This plate holds a ball caster under the tail of a small robot car. Positions are from the centre line at the axle, +x to the tail, in mm.
- It hangs from two M3 posts at (138.25, ±54.75).
- The caster bolts on below with M3 screws at (140, ±19). Its flange is 26 long in x, centred on (140, 0).
- The deck above ends at x = 153.5, with corners of radius 40. Nothing should stick out past it.
- A cell holder ends at x = 121.3, and its cells are taken out downward.
- The caster pushes up with 29 N when someone leans on the car.
- Used in dry classrooms; 5,000 a year.

The plate is a beam across the tail, with the caster in the middle and a post near each end. I cut it by laser from 3 mm acrylic.

Its outer edge repeats the deck's: straight at x = 153.5, with 40 mm corners. The front edge is at x = 127, so the whole caster flange is backed, and 5.7 mm stays free behind the cells.

Each post carries 14.6 N, 35.8 mm outside the caster's screw. At that screw the plate is 26.5 mm deep less a 3.2 mm hole, so the stress is 522 N·mm / (23.3 x 3²/6 mm³) = 15 MPa, well under acrylic's 70 MPa or so. The post holes keep 3.4 mm to the rounded edge. The front corners are rounded to 2 mm.

CAD program (OpenSCAD, mm):

```openscad
// Tail plate. Plate D: the upper deck's tail repeated below, for the caster.

$fn = 192;

M3_HOLE = 3.2;
SHEET = 3;
DECK_W = 140;
TAIL_PLATE_X = 127;
TAIL_TIP_R = 2;
TAIL_X = 153.5;
TAIL_R = 40;
TAIL_SLOT_R = 35;
TAIL_POST_ANGLE = 45;
TAIL_CENTRE = [TAIL_X - TAIL_R, DECK_W / 2 - TAIL_R];
TAIL_POST = TAIL_CENTRE
    + TAIL_SLOT_R * [cos(TAIL_POST_ANGLE), sin(TAIL_POST_ANGLE)];
CASTER_X = 140;
CASTER_PITCH = 38;

eps = 0.01;

// A place on the left and its twin on the right.
module pair(x, y) {
    for (side = [-1, 1])
        translate([x, side * y]) children();
}

module deck() {
    translate([TAIL_X - DECK_W / 2, 0])
        offset(r = TAIL_R)
            square(DECK_W - 2 * TAIL_R, center = true);
}

module outline() {
    offset(r = TAIL_TIP_R) offset(delta = -TAIL_TIP_R)
        intersection() {
            deck();
            translate([TAIL_PLATE_X, -DECK_W / 2 - eps])
                square([TAIL_X - TAIL_PLATE_X + eps, DECK_W + 2 * eps]);
        }
}

linear_extrude(height = SHEET)
    difference() {
        outline();
        pair(TAIL_POST[0], TAIL_POST[1]) circle(d = M3_HOLE);
        pair(CASTER_X, CASTER_PITCH / 2) circle(d = M3_HOLE);
    }
```
